- Presses the tip ejector button of a handheld pipette, whose place varies from make to make.
- It sits on the end of a motor's rod, 6 mm thick, with a shoulder and an M3 thread 7 mm long pointing down.
- At rest the rod's shoulder is 10.5 mm above the button. The rod travels 12.5 mm and the button needs 10 mm.
- The button measures 12 x 19 mm. It lies to one side, from 2.5 to 21.5 mm off the rod's axis, toward the pipette.
- Force: 40 N.
- A turning cup holder of 26 mm diameter stands on the pipette's axis, 30 mm from the rod's axis, at times at the same height.
- It mustn't scratch the pipette. 12 a year.

The button doesn't lie under the rod, so the foot is a disc that reaches over it. The cup holder leaves a radius of 17 mm. A 28 mm disc keeps 3 mm clear of it and covers 11.5 mm of the button. Being round, it works at any angle on its thread.

Its height is 8 mm. At rest that leaves a gap of 2.5 mm, and the remaining 10 mm of travel is exactly the button's stroke. A lower foot would fall short.

The push acts about 8 mm off the axis with this button, but with one that lies further out or tips it can act at the edge of the flat underside, 13.5 mm off, which makes 0.54 Nm. The flat top seats on the rod's 6 mm shoulder, so the thread then sees about 40 x (13.5 - 3) / 3 = 140 N of pull. Acetal bears that over 7 mm of M3, and it is soft enough for the pipette.

The foot is turned, tapped right through and parted off the bar. Its upper side is a cone, from a rim 3 mm high to a 10 mm top, since the bending is greatest near the rod.

CAD program (CadQuery, mm):

```python
"""Ejector foot. Oversized, since the button's place varies; it reaches 14 mm from the rod's axis.

z = 0 is its underside, which meets the button; the rod's shoulder seats on its top, at z = 8."""

import cadquery as cq

CHAMFER = 0.5
EJECTOR_FOOT = (28, 8)

FOOT_CONE = [(5, EJECTOR_FOOT[1]), (EJECTOR_FOOT[0] / 2, 3)]

r, high = EJECTOR_FOOT[0] / 2, EJECTOR_FOOT[1]
foot = (
    cq.Workplane("XZ")
    .polyline([(0, high), *FOOT_CONE, (r, CHAMFER), (r - CHAMFER, 0), (0, 0)])
    .close()
    .revolve(360, (0, 0), (0, 1))
    .cut(cq.Workplane("XY").circle(3 / 2).extrude(high))
)

result = foot
```
